Flat plastic covers, 33 x 17 x 2.7 mm, travel lengthwise round a vibrating bowl. They need a floor to run on from the top of the inner track, out through the bowl's wall and round to the outlet.

- Datum: bowl axis, and for heights the top face of the drive under the bowl; covers run counter-clockwise.
- Start: on the x axis, middle of the lane at radius 118.3, upper face at height 129.75.
- End: at the outlet, radius 187, 19 mm lower, at 335° or a full turn later.
- The wall lies between radii 129 and 131 and is cut away for the first 138°. A rim stands at radius 226.
- Rails 2 mm thick will be welded along both edges, and brackets underneath.
- Covers follow circles about the axis. Lead them outward by no more than 8°.
- Keep at least 50 covers queued on it.
- No joint or step may catch a cover.

In the bends the covers touch at their inner corners, so each takes about 35 mm along the lane's middle. Fifty covers need 50 x 35 = 1,750 mm, which one turn can't give. The lane therefore runs through 695°. Its four arcs add up to about 1,947 mm, or 55 covers.

The first three arcs are half circles whose centres lie off the bowl's axis by 15.9, 3 and 15.5 mm, so each ends farther out than it began. The steepest lead is asin(15.9 / 134) = 6.8° along the middle, and 7.5° at the inner rail. The last 155° run at a constant 187 mm to the outlet. The second turn lies outside the first with 9 mm or more between them, enough for the rails.

The lane falls 7 mm and then 12 mm in its first two arcs, and is level from there to the outlet.

It is one flat bar, 22 x 2 mm, wound on edge, so there is no joint for a cover to catch on. The tightest arc stretches its outer edge by 11 / 134 = 8 %, which 304 takes easily. The width leaves a cover about 4 mm of play in the bends.

The model, in build123d:

```python
"""Cover lane."""

import math
from collections import namedtuple
from build123d import *

UP = (0, 0, 1)
DOWN = (0, 0, -1)


def polar(radius, angle, z=0):
    return (radius * math.cos(math.radians(angle)), radius * math.sin(math.radians(angle)), z)


BLOCK_L = 36
BLOCK_W = 18
BLOCK_H = 8
POLE_PITCH = 8
STRIP_T = 1
POLES = [(k - 1.5) * POLE_PITCH for k in range(4)]
COMB_L = 33
COMB_W = 17
Stand = namedtuple("Stand", "x y w d h")
STANDS = {"housing": Stand(-870, 195, 600, 650, 630), "cover": Stand(-315, -495, 550, 650, 700), "contact": Stand(270, -290, 360, 430, 815),
          "clip": Stand(730, 255, 360, 430, 815), "rivet": Stand(920, 985, 600, 780, 700)}
TABLE_Z = 825
DIAL_Z = 1005
NEST = (44, 56, 30)
NEST_Z = DIAL_Z + NEST[2]
SHIFT = 50
NEST_TOP = NEST_Z - TABLE_Z
HIGH_FLOOR, POCKET = NEST_TOP + 35, 3
SWING_X = {"housing": 0, "cover": -45}
STEP = 0.15  # parts step down so far at each gap of their way
Feed = namedtuple("Feed", "stop floor pocket y length width seat height body feeder end")
FEEDS = {"housing": Feed(0, HIGH_FLOOR, SWING_X["housing"] + SHIFT, SHIFT, BLOCK_L, BLOCK_W, 0, BLOCK_H, 32, 210, 350),
         "cover": Feed(2, NEST_TOP, SWING_X["cover"] + SHIFT, SHIFT, COMB_L, COMB_W, 2 * STEP, POCKET, 32, 90, 390),
         "contact": Feed(3, HIGH_FLOOR, 0, SHIFT + POLES[0], 12, 4, POCKET - STRIP_T, POCKET, 30, 150, 330),
         "clip": Feed(4, HIGH_FLOOR, 0, SHIFT + POLES[0], 12, 4, POCKET - STRIP_T, POCKET, 30, 104, 262),
         "rivet": Feed(6, HIGH_FLOOR, 0, SHIFT + POLES[0], 4, 4, 2, POCKET, 30, 250, 582)}
Buffer = namedtuple("Buffer", "d high m stud")
SMALL_BUFFER, LARGE_BUFFER, TAB_T = Buffer(20, 15, 6, 18), Buffer(30, 30, 8, 20), 4
Drive = namedtuple("Drive", "r buffer foot shoulder plate_t spring_r leaf_w leaf_t span magnet lug lean twist hertz")
SMALL = Drive(92.5, SMALL_BUFFER, TAB_T + SMALL_BUFFER.high, 50, 12, 60, 30, 2.5, 140, (56, 44, 100), 22, 20, 0.2, 100)
MEDIUM = Drive(130, SMALL_BUFFER, TAB_T + SMALL_BUFFER.high, 60, 13, 88, 34, 2.5, 140, (90, 66, 100), 28, 30, 0.15, 67)
LARGE = Drive(165, LARGE_BUFFER, TAB_T + LARGE_BUFFER.high, 80, 15, 118, 40, 3.5, 196, (120, 90, 150), 34, 30, 0.15, 59)
REGISTER_H = 12
Bowl = namedtuple("Bowl", "drive hand reach turn neck mouth shelf wall wall_top tilt rim rim_top ledge turns exit")
BOWLS = {"housing": Bowl(LARGE, -1, 930, -67, 160, 220, 985, 230, 1118, 5, 255, 1114, 25, 2, 219),
         "cover": Bowl(MEDIUM, 1, 1006, -65, 121, 121, 955, 131, 1069, -1, 228, 1029, 24, 2, 187),
         "contact": Bowl(SMALL, 1, 785, -98, 90, 90, 1046, 102, 1112, 3, 132, 1103, 16, 1, 98),
         "clip": Bowl(SMALL, -1, 722, 60, 90, 90, 1046, 102, 1104, 3, 140, 1088, 16, 1, 98),
         "rivet": Bowl(MEDIUM, 1, 1018, -100, 122, 122, 990, 172, 1104, 0, 0, 0, 16, 2, 200)}
BOWL_T = 2
Lane = namedtuple("Lane", "width arcs gate brackets lead")
LANES = {"cover": Lane(22, ((180, 150, -7), (180, 156, -12), (180, 187, 0), (155, 187, 0)), 138,
    {"Short": (185, 270, 350), "Long": (430, 520, 605, 688)}, 25),
         "rivet": Lane(12, ((180, 204, 28), (130, 204, -28)), 94, {"Short": (130, 220, 307)}, 0)}
LANE_RAIL, LANE_GAP, LANE_PLAY, LEAD_R = 10, 0.1, 0.3, 40


def deck(d):
    """Height of a drive's top face above its stand."""
    return d.shoulder + REGISTER_H + d.span + d.plate_t


def levels(key):
    """Heights of a bowl's shelf and of its feed's floor above its drive."""
    base = STANDS[key].h + deck(BOWLS[key].drive)
    return BOWLS[key].shelf - base, TABLE_Z + FEEDS[key].floor - base


def ledge_top(key):
    """Height above the drive at which the parts reach the outlet."""
    return levels(key)[1] + FEEDS[key].seat + 3 * STEP


def top_level(key):
    """Height above the drive at which the parts leave the inside of the wall."""
    return ledge_top(key) + (STEP - sum(arc[2] for arc in LANES[key].arcs) if key in LANES else 0)


Arc = namedtuple("Arc", "centre r start angle z rise")


def lane_arcs(key, outward=0):
    """The arcs of a lane's middle, or of a line so far outside it. It starts on the x axis, and each arc runs on from the last."""
    lane, arcs = LANES[key], []
    r, start, z = BOWLS[key].wall - BOWL_T + LANE_PLAY - lane.width / 2, 0, top_level(key) - STEP
    for angle, end, rise in lane.arcs:
        arcs.append(Arc(polar((r - end) / 2, start)[0], (r + end) / 2 + outward, start, angle, z, rise))
        r, start, z = end, start + angle, z + rise
    return arcs


def lane_bar(key, side):
    """Width, height and arcs of the floor (side 0), the inner rail (-1) or the outer rail (1); their undersides are flush."""
    width = LANES[key].width
    wide, high = (BOWL_T, LANE_RAIL) if side else (width, BOWL_T)
    return wide, high, [a._replace(z=a.z - BOWL_T + high / 2) for a in lane_arcs(key, side * ((width + BOWL_T) / 2 + LANE_GAP))]


key = "cover"
side = 0

wide, high, arcs = lane_bar(key, side)
with BuildPart() as part:
    for a in arcs:
        frame = Plane((a.centre, 0, a.z), x_dir=polar(1, a.start), z_dir=UP)
        with BuildSketch(Plane(frame.from_local_coords((a.r, 0, 0)), x_dir=frame.x_dir, z_dir=frame.y_dir)) as section:
            Rectangle(wide, high)
        if a.rise:
            sweep(section.sketch, frame * Edge.make_helix(abs(a.rise) * 360 / a.angle, abs(a.rise), a.r,
                lefthand=a.rise < 0).rotate(Axis.X, 180 * (a.rise < 0)), is_frenet=True)
        else:
            revolve(section.sketch, Axis(frame.origin, UP), a.angle)
        if side < 0 and LANES[key].lead and not a.start:
            revolve(section.sketch, Axis((a.centre + a.r - LEAD_R, 0, 0), DOWN), LANES[key].lead)

result = part.part
```
